Two small sliders in the palm of a child's hand each pass a cord's pull on to a pair of fingers. Design the slider; 80 a year.

Datum: the axis of the balance bar's pin with the hand open; z to the fingers, y to the lid.
- Balance bar: 3.2 thick, on a 2 × 8 dowel along y, its underside 3.6 below the axis. It must tilt 20 degrees each way and stop there.
- Sheave: 10 × 3.2, on a 2 × 8 dowel, somewhere below the bar. A 0.8 mm cord comes up from the wrist, goes over it and back down. It needs a wall close round the rim, and the axle leaned 7 degrees so that the legs run toward the lid side.
- Deck: 1.6 thick, top face at y -4.3, with a slot 4.6 wide from z 5 to -33.7. Stroke 14.7, plus 2 spare at each end.
- Lid: a rib 2 wide along the slider's middle, its face at y 4.3.
- A 1 mm elastic ties on between bar and sheave.

Bar and sheave pull apart with 38 N. Damp, no oil.

The slider is a block 8 mm thick between deck and lid, with 0.3 mm free on each side. PA12 slides dry and powder printing needs no mould. It is built lying, so the 38 N pulls along the layers, and each pair of cheeks is reamed in line.

The slot is 38.7 long and the whole travel 18.7, so the keel is 20. It is 4 wide and 2.2 deep, which passes right through the deck.

The bar's clevis has a flat floor 5.3 mm below the pin, where the bar lands at 20 degrees. The sheave's axle lies 14 below the pin. Its pocket then begins at 8.7, which leaves a 3.4 mm web that also takes the elastic's 1.6 mm hole.

A hood follows the sheave's rim 0.3 mm away and reaches 1.5 past the axle, so the cord stays in its groove. The cheeks are about 2.1 thick, and the lead-in at each dowel's mouth leaves a seat 1.7 long on the lid side; 38 / (2 × 1.7 × 2) = 5.6 MPa there, which PA12 bears easily. A small hole behind each dowel lets a drift push it out.

CAD program (CadQuery, mm):

```python
"""Fork. Slides on the deck with its keel in a slot; it carries the balance bar above and a sheave below. The keel and the lid's rib shut both dowels in."""

import math
import cadquery as cq

PLAY = 0.3  # each side of a sliding or swinging piece
LEAD_IN = 0.4
REAM_RUNOUT = 0.5  # a blind bore is so much deeper than its pin
DRILL_POINT, SPRING_BACK = 0.3, 0.01  # height of a drill's cone, in diameters; nylon closes so much behind a drill
KNOCK_OUT, KNOCK_OUT_LONG = 1.3, 4  # the hole for a drift behind a dowel's seat
DOWEL_LONG = 8
DOWEL_TIGHT = 1.97
CORD_HOLE = 1.6
SHEAVE_D = 10
SHEAVE_T = 3.2
SHEAVE_SLOT, SHEAVE_ROOM = SHEAVE_T + 2 * PLAY, SHEAVE_D / 2 + PLAY  # each runs in a pocket that follows its rim all round the cord's wrap
FORK_SIDE = 8
FORK_SHEAVE = 14
KEEL_WIDE = 4
KEEL_OVER = 3
KEEL_DEEP = 2.2
FORK_LEAN, FORK_HOOD, FORK_SKIRT, FORK_SUNK = 7, 1.2, 1.5, 0.2  # its sheave leans, so that the cord runs down toward the lid; a hood reaches past the axle
TAKE_UP_Y = -2.4
TAKE_UP_Z = -7
BAR_RIM = 3.6
BAR_T = 3.2
BAR_TILT = 20


def on_fork_axle(tool):
    return tool.rotate((0, 0, 0), (1, 0, 0), FORK_LEAN).translate((0, 0, -FORK_SHEAVE))


def dowel_seat(sunk=0):
    """A bore for a dowel, along -y from the fork's side; a drift reaches it through the small hole in its floor."""
    deep = DOWEL_LONG + sunk + REAM_RUNOUT
    over = 0.1 + 2 * sunk  # the chamfer at the mouth begins so far over the face
    r, drift = DOWEL_TIGHT / 2, (KNOCK_OUT - SPRING_BACK) / 2
    point = DRILL_POINT * DOWEL_TIGHT * (1 - drift / r)
    return (
        cq.Workplane("XY")
        .polyline([
            (0, over),
            (r + LEAD_IN + over, over),
            (r, -LEAD_IN),
            (r, -deep),
            (drift, -deep - point),
            (drift, -deep - KNOCK_OUT_LONG),
            (0, -deep - KNOCK_OUT_LONG),
        ])
        .close()
        .revolve(360, (0, 0, 0), (0, 1, 0))
        .translate((0, FORK_SIDE / 2, 0))
    )


run, rise = math.cos(math.radians(BAR_TILT)), math.sin(math.radians(BAR_TILT))
floor = (BAR_RIM + FORK_SIDE / 2 * rise) / run

hood_r = SHEAVE_ROOM + FORK_HOOD
hood_half = math.sqrt(hood_r**2 - FORK_SKIRT**2)
hood = (
    cq.Workplane("XZ", origin=(0, 0, -FORK_SHEAVE))
    .moveTo(-hood_half, -FORK_SKIRT)
    .threePointArc((0, hood_r), (hood_half, -FORK_SKIRT))
    .close()
    .extrude(FORK_SIDE / 2, both=True)
)

keel_long = FORK_SHEAVE + 2 * KEEL_OVER
keel = (
    cq.Workplane("XY", origin=(0, -FORK_SIDE / 2 - KEEL_DEEP, KEEL_OVER - keel_long))
    .box(KEEL_WIDE, KEEL_DEEP, keel_long, centered=(True, False, False))
    .edges("|Z and <Y")
    .chamfer(LEAD_IN)
)

bar_slot = cq.Workplane("XY", origin=(0, 0, -floor)).box(
    FORK_SIDE + 1, BAR_T + 2 * PLAY, FORK_SHEAVE, centered=(True, True, False)
)

# The room for the sheave follows its rim over the top and opens downward along both legs of the cord.
sheave_pocket = (
    cq.Workplane("XZ")
    .moveTo(-SHEAVE_ROOM, -SHEAVE_D)
    .lineTo(-SHEAVE_ROOM, 0)
    .threePointArc((0, SHEAVE_ROOM), (SHEAVE_ROOM, 0))
    .lineTo(SHEAVE_ROOM, -SHEAVE_D)
    .close()
    .extrude(SHEAVE_SLOT / 2, both=True)
)

cord_hole = (
    cq.Workplane("YZ")
    .center(TAKE_UP_Y, TAKE_UP_Z)
    .circle(CORD_HOLE / 2)
    .extrude(FORK_SIDE, both=True)
)

fork = (
    cq.Workplane("XZ")
    .center(0, -FORK_SHEAVE / 2)
    .slot2D(FORK_SHEAVE + FORK_SIDE, FORK_SIDE, 90)
    .extrude(FORK_SIDE / 2, both=True)
    .union(hood)
    .union(keel)
    .cut(bar_slot)
    .cut(on_fork_axle(sheave_pocket))
    .cut(cord_hole)
    .cut(dowel_seat())
    .cut(on_fork_axle(dowel_seat(FORK_SUNK)))
)

result = fork
```
